This is the ring round the second-stage rotor of an oil-sealed vane pump. Datum: shaft axis, y up; z from the middle plate outward to the end plate.

- Steel rotor 71.86 diameter, 24.94 long; 0.06 end play, 0.07 clearance at the top. Blade tips reach 54 mm below the axis.
- Gas enters from the middle plate at (24, 54), through a passage 12 wide, and leaves at the upper left through a rubber flap, 42 × 18, held by an M5 screw 22 mm beside its hole.
- The flap lies under oil: the middle plate's trough runs from x −34 to 18, floor at 73.5, overflow at 81.
- Oil passes through at (0, 42), and at (0, 52) to an M5 jet facing the middle plate.
- M8 ties at (±48, 48), (±48, −41); dowels 6 × 12 at (±40, 62), half in each part.
- A 2 mm cord O-ring seals each face.
- 75 °C; 3,000 a year.

Running gaps of 0.06 and 0.07 mm must survive warming beside a steel rotor, so the ring is cast iron, which grows nearly as steel does. It is sand cast, bored, and ground to 25 mm.

The rotor's top at 36 and the blades' reach of 54 give a 90 mm bore, centred 9 below the shaft. The inlet port, 20 wide and 12 deep, ends in the bore's wall about 10 above the axis. There the following blade cuts the pocket off near its largest.

A 10 mm exhaust hole breaks into the bore just left of the top, and a pocket in the end face leads gas to it. The hole starts in a well with its floor at 70, so the flap's seat lies under 11 mm of oil. The well is 48 × 19, just larger than the flap.

Grooves 1.6 deep press the O-rings by 20% and pass inside the tie screws. The wall is 10 mm below the bore and 11 at the sides.

The part in CadQuery (millimetres):

```python
"""LV stator. Pumped oil runs through its gallery to the middle bearing, and through a second hole to the jet."""

from math import atan2, cos, degrees, hypot, radians, tan
import cadquery as cq

M5 = (5, 0.8, 4.2)
CLEAR_M8 = 9
M5_DEPTH = 10
DOWEL_D = 6
DOWEL_DEPTH = 6.5
SQUEEZE = 0.8  # rubber as fitted, against its free thickness
CORD, GROOVE_W = 2, 2.5  # O-rings that lie in face grooves
GROOVE_DEPTH = SQUEEZE * CORD
BORE_D = 90
OFFSET = 9
BORE_AT = [(0, -OFFSET)]
LV_L = 25
STACK_W, STACK_R, STACK_LUG, STACK_SHOULDER, STACK_TOP, SAND_STOCK = 112, 55, -49, 58, 82, 2.5
TIES = [(x, y) for x in (-48, 48) for y in (-41, 48)]
DOWELS = [(-40, 62), (40, 62)]
STAGE_RING_R, STAGE_RING_TOP = 49, 64
INLET_PORT = [(22, 50), (31, 11)]
INLET_PORT_W = 20
LV_PORT_L = 12
OUTLET_PORT = [(-22, 52), (-16, 28), (-29, 20)]
TROUGH_FROM = -34
TROUGH_TO = 18
TROUGH_FLOOR = 73.5
WELL_FROM, WELL_TO, WELL_W, WELL_FLOOR, WELL_R = -33, 15, 19, 70, 5.5
EXHAUST_X, EXHAUST_D, EXHAUST_L, FLAP_SCREW_X = -18, 10, 43, 4
EXHAUST_POCKET = [(EXHAUST_X, 36), OUTLET_PORT[-1]]  # leads the second stage's gas to its hole
GALLERY, GALLERY_D, DISTRIBUTOR = (0, 42), 5, (0, 52)
JET_L = 5


def outline(*corners):
    """A face from corners (x, y, radius), given clockwise."""
    points = [cq.Vector(x, y, 0) for x, y, _ in reversed(corners)]
    face = cq.Face.makeFromWires(cq.Wire.makePolygon(points, close=True))
    for x, y, r in corners:
        corner = min(face.Vertices(), key=lambda v: abs(v.X - x) + abs(v.Y - y))
        face = face.fillet2D(r, [corner])
    return face


def mirrored(corners):
    return [(-x, y, r) for x, y, r in reversed(corners)]


def track(a, b, width):
    """What a round cutter sweeps from a to b."""
    dx, dy = b[0] - a[0], b[1] - a[1]
    return (
        cq.Workplane("XY")
        .pushPoints([((a[0] + b[0]) / 2, (a[1] + b[1]) / 2)])
        .slot2D(hypot(dx, dy) + width, width, degrees(atan2(dy, dx)))
    )


def flank(top):
    """The stator's right side, from its top down to the lug of the lower tie screw."""
    x = STACK_W / 2
    return [(x - (top - STACK_SHOULDER) * tan(radians(28)), top, 3), (x, STACK_SHOULDER, 12), (x, STACK_LUG, 8)]


def belly(slope):
    """The lowest corner, whose round follows the bore."""
    return 0, -OFFSET - STACK_R / cos(radians(slope)), STACK_R


def stack_section(top):
    side = [*flank(top), (39, STACK_LUG, 6)]
    trough = [(TROUGH_FROM, top, 2), (TROUGH_FROM + 1, TROUGH_FLOOR, 3), (TROUGH_TO - 1, TROUGH_FLOOR, 3), (TROUGH_TO, top, 2)]
    return outline(*side, belly(35), *mirrored(side), *trough)


def stage_ring():
    """The line of the O-ring in each joint: round the bore, the ports and the galleries, inside the tie screws."""
    half = [(32, STAGE_RING_TOP, 12), (STAGE_RING_R, 24, 20), (STAGE_RING_R, -OFFSET - STAGE_RING_R, STAGE_RING_R - 0.5)]
    return outline(*half, *mirrored(half)).outerWire()


def iron_block(section, length):
    """A sand casting parted at half its length."""
    return (
        cq.Workplane("XY")
        .add(section)
        .extrude(length / 2, taper=1)
        .mirror("XY", union=True)
        .translate((0, 0, length / 2))
    )


bottom = cq.Workplane("XY")
top = cq.Workplane("XY", origin=(0, 0, LV_L))
well_floor = cq.Workplane("XZ", origin=(0, WELL_FLOOR, LV_L / 2))

sand_stock = (
    cq.Workplane("XY")
    .box(STACK_W, 2 * SAND_STOCK, LV_L, centered=(True, False, False))
    .translate((0, STACK_TOP, 0))
)

ring_groove = (
    cq.Workplane("XY")
    .add(stage_ring().offset2D(GROOVE_W / 2))
    .add(stage_ring().offset2D(-GROOVE_W / 2))
    .toPending()
    .extrude(GROOVE_DEPTH)
)

well = (
    cq.Workplane("XY")
    .box(WELL_TO - WELL_FROM, STACK_TOP - WELL_FLOOR, WELL_W, centered=(True, False, True))
    .edges("|Y")
    .fillet(WELL_R)
    .translate(((WELL_FROM + WELL_TO) / 2, WELL_FLOOR, LV_L / 2))
)

part = iron_block(stack_section(STACK_TOP + SAND_STOCK), LV_L).cut(sand_stock)

# bore, tie screws, gallery and the dowels of the upper face
part = (
    part.copyWorkplane(top)
    .pushPoints(BORE_AT).hole(BORE_D)
    .pushPoints(TIES).hole(CLEAR_M8)
    .pushPoints([GALLERY]).hole(GALLERY_D)
    .pushPoints([DISTRIBUTOR]).hole(M5[2])
    .pushPoints(DOWELS).hole(DOWEL_D, DOWEL_DEPTH)
    .pushPoints(DOWELS).hole(DOWEL_D - 0.2, DOWEL_DEPTH + 1)
)

# dowels of the lower face, and the jet's thread
part = (
    part.copyWorkplane(bottom)
    .pushPoints(DOWELS).circle(DOWEL_D / 2).cutBlind(DOWEL_DEPTH)
    .pushPoints(DOWELS).circle(DOWEL_D / 2 - 0.1).cutBlind(DOWEL_DEPTH + 1)
    .pushPoints([DISTRIBUTOR]).circle(M5[0] / 2).cutBlind(JET_L + 3)
)

part = (
    part.cut(ring_groove)
    .cut(ring_groove.translate((0, 0, LV_L - GROOVE_DEPTH)))
    .cut(track(*INLET_PORT, INLET_PORT_W).extrude(LV_PORT_L))
    .cut(well)
)

# exhaust hole and flap screw, from the floor of the well
part = (
    part.copyWorkplane(well_floor)
    .pushPoints([(EXHAUST_X, 0)]).circle(EXHAUST_D / 2).cutBlind(EXHAUST_L)
    .pushPoints([(FLAP_SCREW_X, 0)]).circle(M5[0] / 2).cutBlind(M5_DEPTH + 1)
    .pushPoints([(FLAP_SCREW_X, 0)]).circle(M5[2] / 2).cutBlind(M5_DEPTH + 1 + 2 * M5[1])
)

result = part.cut(track(*EXHAUST_POCKET, EXHAUST_D).extrude(LV_L / 2).translate((0, 0, LV_L / 2)))
```
